Please design one quarter of the lower half of a floating, rolling ball. Measure from the ball's centre, z toward the pole. It meets copies of itself on seams at 0 and 90 degrees round z, glued and watertight. The upper half's skirt slides over its rim: bore radius 194.2, outside radius 196, edge at z 8.5, with a pocket behind that ends at z -5.8. Between them sits an O-ring, 380 bore and 3 mm cord, in silicone of Shore A 40. A bagged cage fills everything inside radius 190.5, and in the middle of your piece its sponge pad, 24 mm across, reaches radius 193.2 before it is squeezed.

Elastic bands 18 mm wide lie over the seams and cross the equator joint, on radius 193.5, and on 196 within 10 mm of the equator. The outside must grip a floor and push water in every direction, within radius 225. The ball may weigh 5.75 kg; the joint sees 110 mm of water. Our printer takes 250 mm each way. Fifteen a year.

PLA from the filament printer suits fifteen a year, and an eighth of the ball stays under 210 mm each way. The skin is 1.2 mm, two beads. Three fins cross in the middle and three walls run beside the seams and the equator. All are 8 mm high and taper from 2.4 to 1.2 mm, so there is an edge across every direction of travel.

Under one seam a 6 mm lap reaches beneath the next segment with 0.5 mm for glue. Laps and spigot stop at radius 190.7, clear of the bags.

The spigot is 193.6 in radius, 0.6 mm inside the skirt. Its groove floor is at 192. Epoxy paint, 0.05 mm thick, seals the print on the inside and on both faces of the gland, so the 3 mm cord has 2.1 mm: 30 % squeeze. Of this, 18 % is left once the thin walls have given, and only 8 % with both halves 0.25 mm off and the plastic crept. One flank of the groove is square, and the water presses the ring against it. The other leans 35 degrees, so it prints without support inside the groove. Tongues 1.2 mm thick half-lap the spigots of neighbouring segments and carry hoop load across the glue.

The model, in OpenSCAD:

```openscad
// Lower segment. Its spigot carries the O-ring's groove, and is half-lapped into the next one. The groove's inner flank, on which the water presses the ring, is square;
// the other leans by 35 degrees, so that it prints without support.

$fn = 360;
eps = 0.01;

SKIN_R = 193.5;
FIN_H = 8;
FIN_R = SKIN_R + FIN_H;
FIN_ROOT = 2.4;
FIN_CREST = 1.2;
FIN_BLEND = 0.8;
CHANNEL_W = 20;
SKIN_T = 1.2;  // two beads
ROOM_R = SKIN_R - SKIN_T;
COLLAR_R = 196;  // cylindrical floor of the equator channel
// the joint's distance from the equator, its overlap, and where the rim runs into the skin
RIM_SEAM = 8.5;
RIM_LAP = 14;
RIM_TOP = 11;
// a skirt of three beads; 0.5 of play as painted, for 0.25 of print error on each half
RIM_BORE_R = 194.2;
RIM_PLAY = 0.6;
SPIGOT_LEAD = [0.6, 1.2];
SEAL_GROOVE_R = 192;
SEAL_GROOVE_W = 3.8;
SEAL_FLANK = 1.1;
SEAL_Z = 1.5;
LAND_R = 190.7;  // laps and spigot: nothing of the shell stands further in, which leaves 0.65 as painted over the bare cage, at 190, for the bags, their folds and the print error
// glued lap under each meridian seam, bevelled to spare the bags
LAP_W = 6;
LAP_ROOT = 3;
LAP_FOOT = 11.5;
LAP_EDGE = 0.3;
GLUE_LINE = 0.5;
RIM_GLUE = 0.15;
SPIGOT_TONGUE_T = 1.2;
SPIGOT_LAP_Z = [3.5, 9.5];
CAGE_R = 190;

edge = CHANNEL_W / 2;

function degrees(a) = a * 180 / PI;

// Point at height y on a circle of radius r round the origin.
function on(r, y) = [sqrt(r * r - y * y), y];

// Arc round the origin, both ends included.
function arc(r, start, end) =
    let (n = max(2, ceil(abs(end - start) * $fn / 360)))
    [for (i = [0:n]) let (a = start + (end - start) * i / n) [r * cos(a), r * sin(a)]];

function thick(r) = FIN_CREST + (FIN_ROOT - FIN_CREST) * (FIN_R - r) / FIN_H;

// From the crest down into the skin, with the blend at the root; the flank stands at base + share * thickness.
function flank(skin, base, share) =
    let (tip = FIN_R + 1)
    [
        [tip, base + share * thick(tip)],
        [skin + FIN_BLEND, base + share * thick(skin + FIN_BLEND)],
        [skin - SKIN_T / 2, base + share * thick(skin) + FIN_BLEND + SKIN_T / 2]
    ];

module fin_ring(points) {
    rotate_extrude(angle = 90)
        intersection() {
            polygon(points);
            circle(FIN_R);
        }
}

// An octant's three channel walls and the three fins that cross in its middle.
module fins() {
    tip = FIN_R + 1;
    wall = flank(sqrt(pow(SKIN_R, 2) - pow(edge + FIN_ROOT + FIN_BLEND, 2)), edge, 1);
    side = flank(SKIN_R, 0, 1 / 2);
    intersection() {
        for (turn = [0, 120, 240])
            rotate(a = turn, v = [1, 1, 1]) {
                fin_ring(concat([[wall[2][0], edge - 1], [tip, edge - 1]], wall));
                rotate([90, 0, 45])
                    fin_ring(concat(side, [for (i = [2:-1:0]) [side[i][0], -side[i][1]]]));
            }
        // sunk by eps into the collar
        translate([edge, edge, edge - eps])
            cube(tip);
    }
}

// Lap that reaches under the next segment.
module lap() {
    start = degrees(LAP_FOOT / LAND_R);
    end = 90 - degrees((LAP_W + 1) / LAND_R);
    back = ROOM_R - GLUE_LINE;
    rotate([90, -start, 0])
        rotate_extrude(angle = end - start)
            mirror([0, 1])
                polygon(concat(
                    arc(LAND_R, asin(LAP_ROOT / LAND_R), asin((2 * LAP_EDGE - LAP_W) / LAND_R)),
                    [on(LAND_R + LAP_EDGE, -LAP_W)],
                    arc(back, asin(-LAP_W / back), 0),
                    [[ROOM_R + SKIN_T / 2, 0], [ROOM_R + SKIN_T / 2, 2 * LAP_ROOT + 1]]
                ));
}

// An eighth of the shell with its pole on +z. rim: the section of the equator joint, from the collar round to the inside.
module segment(rim) {
    rotate_extrude(angle = 90)
        polygon(concat(
            arc(SKIN_R, 90, asin(edge / SKIN_R)),
            [[COLLAR_R, edge]],
            rim,
            arc(ROOM_R, asin(RIM_TOP / ROOM_R), 90)
        ));
    fins();
    lap();
}

// A length of ring in the rim, from start to end in mm round the equator.
module rim_arc(r0, r1, z0, z1, start, end) {
    rotate(degrees(start / SKIN_R))
        rotate_extrude(angle = degrees((end - start) / SKIN_R))
            translate([r0, z0])
                square([r1 - r0, z1 - z0]);
}

r = RIM_BORE_R - RIM_PLAY;
tip = RIM_SEAM - RIM_LAP;
half = SEAL_GROOVE_W / 2;
deep = SPIGOT_LEAD[0];
long = SPIGOT_LEAD[1];
quarter = SKIN_R * PI / 2;
groove = [
    [r, half - SEAL_Z + SEAL_FLANK / 2],
    [SEAL_GROOVE_R, half - SEAL_Z - SEAL_FLANK / 2],
    [SEAL_GROOVE_R, -half - SEAL_Z],
    [r, -half - SEAL_Z]
];
low = SPIGOT_LAP_Z[0];
high = SPIGOT_LAP_Z[1];
tongue = LAND_R + SPIGOT_TONGUE_T;

difference() {
    union() {
        segment(concat(
            [[COLLAR_R, RIM_SEAM], [r, RIM_SEAM]],
            groove,
            [
                [r, tip + long],
                [r - deep, tip],
                [LAND_R + deep, tip],
                [LAND_R, tip + long],
                [LAND_R, high]
            ]
        ));
        rim_arc(LAND_R, tongue, low, high, -LAP_W, eps);
    }
    rim_arc(CAGE_R, tongue + RIM_GLUE, low - RIM_GLUE, RIM_TOP, quarter - LAP_W - RIM_GLUE, quarter + 1);
}
```
